In a pair of pruning shears the blade's aluminium lever swings on a 7.96 mm steel journal, up to 5,000 times a day, with 1,500 N across the pivot at worst; this part is the bearing between them. Measured along the axis from the floor of a 16 mm recess in the lever's back, the lever's 11 mm bore runs 4.4 mm forward, the blade with its 11.1 mm hole fills the next 3 mm, and a fixed hook begins at 7.4 mm and must not be touched. Behind, the journal's 15 mm bolt head turns against this part, with an unground root of 0.5 mm radius under it. Oil, sap and damp reach the joint. One per tool, 50,000 a year.

Aluminium would wear quickly under a turning bolt head, so the bearing needs a hard face as well as a hard bore. I turn it from bearing steel 100Cr6, harden it and grind both diameters and the flange.

- **Outside:** 11.04 mm, which presses into the 11 mm bore and leaves 0.06 mm in the blade's hole.
- **Bore:** 8 mm as ground. Pressing the bush into the lever closes it by about 0.01 mm, which leaves about 0.03 mm of play on the journal.
- **Length:** 7 mm from the recess floor. It carries the blade but ends 0.4 mm short of the hook.
- **Flange:** 15 × 1 mm. It sets the depth in the press and gives the whole bolt head a ground face.

Between its chamfers the bore is 6.9 mm long, so the pressure is 1,500 / (8 × 6.9) = 27 MPa, low for oiled hard steel. The chamfer at the flange is 0.8 mm, larger than the bolt's 0.5 mm root, which would otherwise hold the head off its face.

The part in CadQuery (millimetres):

```python
"""Bush."""

import cadquery as cq

lead_in = 0.3
bush_d, bush_press, bush_bore, bush_length = 11, 0.04, 8, 7
flange_d, flange_t = 15, 1  # the bush is pressed home on its flange, and the bolt's head turns on it
bush_mouth = 0.8  # this chamfer clears the bolt's round neck, which is left unground

bush = (
    cq.Workplane("XY")
    .circle((bush_d + bush_press) / 2)
    .extrude(bush_length)
    .faces("<Z")
    .workplane()
    .circle(flange_d / 2)
    .extrude(flange_t)
    .faces(">Z")
    .workplane()
    .hole(bush_bore)
)
bush = bush.faces(">Z").edges().chamfer(lead_in)
bush = bush.faces("<Z").edges(cq.selectors.RadiusNthSelector(0)).chamfer(bush_mouth)

result = bush
```
